On the back of an indexing head's base, this part carries the sleeve of a sprung index pin.

The datum is an M6 tapped hole in the base's vertical end face.
- The sleeve's axis is 16 mm straight above that hole, parallel to it.
- The sleeve is stainless. It has a 9.9 mm spigot, 4 mm long, that points back towards the user from an 11 mm shoulder. The spigot's end must finish flush, since the pin's knob stops on it.
- The machine table is 6.75 mm below the hole and must not be touched.
- At assembly the pin must be movable by a few tenths of a millimetre to find its hole, and then fixed.
- The user pulls the pin straight back with up to 15 N.
- Cutting oil and chips. 100 a year.

Two holes in a flat strip are enough, so it is laser-cut from 4 mm sheet and the holes are finished by drill and reamer. No tooling is needed for 100 a year. 304 stainless suits the oil and brazes to the stainless sleeve.

The thickness equals the spigot's length, so the end comes flush. The sleeve's hole is reamed to 10 mm, leaving the 0.05 mm a side that silver braze needs.

The screw hole is 6.6 mm. Its 0.3 mm of play all round, and a swing about the screw, let the pin find its hole before tightening.

The strip is 13 mm wide, with 1.5 mm beside the sleeve's hole. It ends 6.2 mm below the screw, 0.55 mm above the table. A 15 N pull at 16 mm bends the section through the screw hole to about 14 MPa.

The part in CadQuery (millimetres):

```python
"""Bracket, laid flat: Y is up, Z points to the base, and the origin is on the screw hole's axis in the face towards the user."""

from math import radians, sin
import cadquery as cq

M6_CLEAR = 6.6
BASE_T = 13.5
UPRIGHT_H = 36
AXIS_Z = BASE_T + UPRIGHT_H / 2
HOLE_CIRCLE = 35
PIN_ANGLE = -30
PIN_Z = AXIS_Z + HOLE_CIRCLE / 2 * sin(radians(PIN_ANGLE))
BRACKET_W, BRACKET_T, BRACKET_END, BRACKET_R = 13, 4, 6.2, 4
BRACKET_SPAN = PIN_Z - BASE_T / 2
SPIGOT_D = 10

bracket = (
    cq.Workplane("XY")
    .moveTo(0, BRACKET_SPAN / 2)
    .rect(BRACKET_W, BRACKET_SPAN + 2 * BRACKET_END)
    .extrude(BRACKET_T)
    .edges("|Z")
    .fillet(BRACKET_R)
    .faces(">Z")
    .workplane(origin=(0, 0, 0))
    .hole(M6_CLEAR)
    .moveTo(0, BRACKET_SPAN)
    .hole(SPIGOT_D)
)

result = bracket
```
